Design the hand grip of a quarter-turn water valve, used outdoors with wet fingers. It should show at a glance how the valve stands.

Heights are from the pipe's axis, on the stem's centreline. The stem is 13 mm round, slightly thicker downward, with flats 9.5 mm apart, square to the ball's bore, between 20.5 and 30.5 mm. Below 20.5 mm each flat runs out to the round in a 45° ramp, which ends at 18.7 mm. An 8.4 mm boss on it ends at 33 mm and bears the grip. A 4.2 mm tapping screw, head 8 x 3.5 mm, holds it down.

The neck's bore is 17.5 mm up to 17.4 mm, flaring to 19.4 mm at its rim, 19.8 mm up. An O-ring in it reaches 16 mm and needs closing in from above; it pushes up with 100 N. A stop on the rim, 9.8 to 16 mm from the centre and 24.9 mm high, has faces 3.4 mm off the two centre planes, 90° apart.

A 15 x 1.6 mm cap covers the screw. Its two 4 mm tabs hook outward to 6.35 mm radius, 8.8 mm below its underside. Turning takes under 1 N m; abuse is 5 N m. Yearly: 100,000.

Two wings in line with the ball's bore show the setting and give leverage: gripped 56 mm apart, 1 N m takes 18 N a side. The span is 68 mm, with four grip ribs on each wing face.

It is injection moulded in ABS, drawn along the stem. The ABS needs a UV stabiliser, as sunlight makes the plain grade brittle. The wings are cored from below to side walls of 2.1 to 2.5 mm. At the stop, 5 N m becomes 385 N at 13 mm radius, so the first of three braces in each wing stands there, at 12.8 mm. The lower band of the wings is 6.9 mm thick to meet the stop's faces at 0 and 90°.

A skirt ends in a 17.1 mm nose at 16.9 mm, which closes the O-ring's bore. The socket has 0.2 mm of play on the stem. Its 2.5 mm floor rests on the boss, takes the screw and has two windows for the cap's hooks. A well above it holds the screw's head, with a seat for the cap at its mouth.

The part in FreeCAD (millimetres):

```python
"""Handle."""

import FreeCAD as App
import Part
from FreeCAD import Vector
from math import radians, sqrt, tan

DRAFT, CORE_DRAFT = 1, 0.6
SLOPE, CORE_SLOPE = tan(radians(DRAFT)), tan(radians(CORE_DRAFT))
MOUTH = 0.5
NECK_TOP = 19.8
GLAND_D = 17.5
GLAND_TOP = 17.4
STEM_D, STEM_TOP, FLATS, FLATS_FROM = 13, 33, 9.5, 20.5  # at the top of the drafted stem
SKIRT_D, SKIRT_FOOT, BAND_FOOT, HANDLE_PARTING, HANDLE_TOP = 18.9, 16.9, 21.5, 25.2, 43
HUB_D, BLEND_R, BAND_STEP = 20, 1.5, 0.25
SPAN, WING_T, WING_FALL, WING_ROOT, TIP_R, WING_R = 68, 7.4, 10, 11.5, 6, 1.1
RIBS, RIB_FIRST, RIB_PITCH, RIB_R, RIB_H, RIB_L = 4, 16, 4.6, 1.1, 0.5, 12.3
WALL, SOCKET_PLAY, GLAND_PLAY, FLOOR_T = 2.5, 0.2, 0.4, 2.5
BRACES, BRACE_FIRST, BRACE_PITCH, BRACE_T, HOLLOW_END = 3, 12.8, 5.8, 1.5, 29.4
SCREW_HOLE = 4.5
CAP_D, CAP_T, CAP_GAP, CAP_PROUD = 15, 1.6, 0.25, 0.2
WELL_D, TAB_D, TAB_W, TAB_T = 13.4, 11.6, 4, 1
HOOK = 0.55
EDGE_R = 0.5
FALL = tan(radians(WING_FALL))
FLOOR_TOP = STEM_TOP + FLOOR_T
CAP_SEAT = HANDLE_TOP + CAP_PROUD - CAP_T
X, Z = Vector(1, 0, 0), Vector(0, 0, 1)


def prism(points, depth):
    """A prism along y, reaching depth to both sides, from (x, z) corners."""
    corners = [Vector(x, -depth, z) for x, z in points]
    return Part.Face(Part.makePolygon(corners + corners[:1])).extrude(Vector(0, 2 * depth, 0))


def taper(d, length, z=0, axis=Z):
    """The room of a core pin: d across at the height z, and wider along the axis."""
    return Part.makeCone(d / 2, d / 2 + length * CORE_SLOPE, length, Vector(0, 0, z), axis)


def wings(inset, foot):
    """Both wings from the height foot upward, with every face set in by inset."""
    drop = HANDLE_PARTING - foot
    tip, side, top = SPAN / 2 - inset, WING_T / 2 - inset, HANDLE_TOP - inset
    shoulder = top - (tip - WING_ROOT) * FALL
    half = [(tip + drop * SLOPE, foot), (tip - (shoulder - HANDLE_PARTING) * SLOPE, shoulder), (WING_ROOT, top)]
    outline = prism(half + [(-x, z) for x, z in reversed(half)], WING_T)
    corners = [e for e in outline.Edges if e.BoundBox.YLength > WING_T and e.CenterOfMass.z > foot + TIP_R]
    outline = outline.makeFillet(TIP_R - inset, corners)
    low = side + drop * SLOPE
    high = low - HANDLE_TOP * SLOPE
    points = [(-low, foot), (low, foot), (high, foot + HANDLE_TOP), (-high, foot + HANDLE_TOP), (-low, foot)]
    section = Part.Face(Part.makePolygon([Vector(-SPAN, y, z) for y, z in points])).extrude(Vector(2 * SPAN, 0, 0))
    return outline.common(section)


def drive_flats(across, foot):
    """What two flats take away from the stem, or leave standing in its socket; each ends in a ramp, for the O-ring to pass."""
    heel = across / 2 + (STEM_TOP - foot) * CORE_SLOPE
    flat = prism(
        [(across / 2, STEM_TOP), (heel, foot), (STEM_D, foot - STEM_D + heel), (STEM_D, STEM_TOP)], STEM_D
    )
    return flat.fuse(flat.mirror(Vector(0, 0, 0), X))


height = HANDLE_TOP - HANDLE_PARTING
hub = Part.makeCone(HUB_D / 2, HUB_D / 2 - height * SLOPE, height, Vector(0, 0, HANDLE_PARTING))
handle = hub.fuse(wings(0, HANDLE_PARTING)).removeSplitter()

# blends between hub and wings
blends = [
    e
    for e in handle.Edges
    if e.BoundBox.ZLength > TIP_R and abs(e.CenterOfMass.x) < HUB_D / 2 and abs(e.CenterOfMass.y) > WALL
]
handle = handle.makeFillet(BLEND_R, blends)
top_face = max(handle.Faces, key=lambda f: f.CenterOfMass.z)
handle = handle.makeFillet(WING_R, [e for e in top_face.Edges if abs(e.CenterOfMass.y) > WALL])

# grip ribs, whose tops follow the fall of the wing
ribs = []
for n in range(RIBS):
    x, y, length = RIB_FIRST + n * RIB_PITCH, WING_T / 2 + RIB_H - RIB_R, RIB_L - n * RIB_PITCH * FALL
    tip = Vector(0, 0, length)
    shoulder = Vector(RIB_R, 0, length - RIB_R)
    middle = Vector(RIB_R * sqrt(0.5), 0, length - RIB_R + RIB_R * sqrt(0.5))
    sides = Part.makePolygon([tip, Vector(0, 0, RIB_R - length), Vector(RIB_R, 0, RIB_R - length), shoulder])
    dome = Part.Arc(shoulder, middle, tip).toShape()
    rib = Part.Face(Part.Wire(sides.Edges + [dome])).revolve(Vector(0, 0, 0), Z, 360)
    for i in (1, -1):
        for j in (1, -1):
            leaning = rib.rotated(Vector(0, 0, 0), X, j * DRAFT)
            ribs.append(leaning.translated(Vector(i * x, j * y, HANDLE_PARTING)))
handle = handle.multiFuse(ribs)
handle = handle.cut(Part.makeBox(2 * SPAN, 2 * HUB_D, HANDLE_PARTING, Vector(-SPAN, -HUB_D, 0)))

# lower band of the wings
x, y = SPAN / 2 - WING_R, WING_T / 2 - WING_R
outlines = []
for z in (BAND_FOOT, HANDLE_PARTING):
    core = Part.makePolygon([Vector(-x, -y, z), Vector(x, -y, z), Vector(x, y, z), Vector(-x, y, z), Vector(-x, -y, z)])
    outlines.append(core.makeOffset2D(WING_R - BAND_STEP - (HANDLE_PARTING - z) * SLOPE))
handle = handle.fuse(Part.makeLoft(outlines, True, True))

# skirt: as is usual in one-piece valves, the O-ring goes in after moulding, and this nose enters its bore and closes the gland
nose = (GLAND_D - GLAND_PLAY) / 2
skirt = Part.makePolygon(
    [
        Vector(0, 0, SKIRT_FOOT),
        Vector(nose, 0, SKIRT_FOOT),
        Vector(nose, 0, GLAND_TOP),
        Vector(SKIRT_D / 2 - (HANDLE_PARTING - NECK_TOP) * SLOPE, 0, NECK_TOP),
        Vector(SKIRT_D / 2, 0, HANDLE_PARTING),
        Vector(0, 0, HANDLE_PARTING),
        Vector(0, 0, SKIRT_FOOT),
    ]
)
handle = handle.fuse(Part.Face(skirt).revolve(Vector(0, 0, 0), Z, 360)).removeSplitter()

# wings cored from below, braced behind the stop, and thicker at the tips, where the fingers press
height = HANDLE_TOP - BAND_FOOT
low, high = BRACE_T / 2, BRACE_T / 2 + height * CORE_SLOPE
braces = []
for side in (1, -1):
    for n in range(BRACES):
        x = side * (BRACE_FIRST + n * BRACE_PITCH)
        braces.append(
            prism(
                [(x - low, BAND_FOOT), (x + low, BAND_FOOT), (x + high, HANDLE_TOP), (x - high, HANDLE_TOP)], WING_T
            )
        )
end = HOLLOW_END - height * SLOPE
room = prism(
    [(-HOLLOW_END, BAND_FOOT), (HOLLOW_END, BAND_FOOT), (end, HANDLE_TOP), (-end, HANDLE_TOP)], WING_T
)
hollow = wings(WALL, BAND_FOOT).cut(taper(SKIRT_D, HANDLE_TOP)).common(room)
for brace in braces:
    hollow = hollow.cut(brace)
handle = handle.cut(hollow)

# socket for the stem
socket = taper(STEM_D + SOCKET_PLAY, STEM_TOP - SKIRT_FOOT, STEM_TOP, Vector(0, 0, -1))
handle = handle.cut(socket.cut(drive_flats(FLATS + SOCKET_PLAY, FLATS_FROM + MOUTH)))

# well for the screw's head, with the cap's seat at its mouth
well = taper(WELL_D, CAP_SEAT - FLOOR_TOP, FLOOR_TOP)
well = well.makeFillet(EDGE_R, [min(well.Edges, key=lambda e: e.CenterOfMass.z)])
seat = Part.makeCylinder(CAP_D / 2 + CAP_GAP, HANDLE_TOP - CAP_SEAT, Vector(0, 0, CAP_SEAT))
screw_hole = Part.makeCylinder(SCREW_HOLE / 2, HANDLE_TOP - STEM_TOP, Vector(0, 0, STEM_TOP))
handle = handle.cut(seat).cut(well).cut(screw_hole)

# two windows in the floor, for the cap's hooks
floor = Vector(0, 0, STEM_TOP)
width = TAB_W + 2 * SOCKET_PLAY
windows = (
    Part.makeCylinder(TAB_D / 2 + SOCKET_PLAY / 2, FLOOR_T, floor)
    .cut(Part.makeCylinder(TAB_D / 2 - TAB_T - HOOK - SOCKET_PLAY / 2, FLOOR_T, floor))
    .common(Part.makeBox(width, CAP_D, FLOOR_T, Vector(-width / 2, -CAP_D / 2, STEM_TOP)))
)
handle = handle.cut(windows)

result = handle
Part.show(result)
```
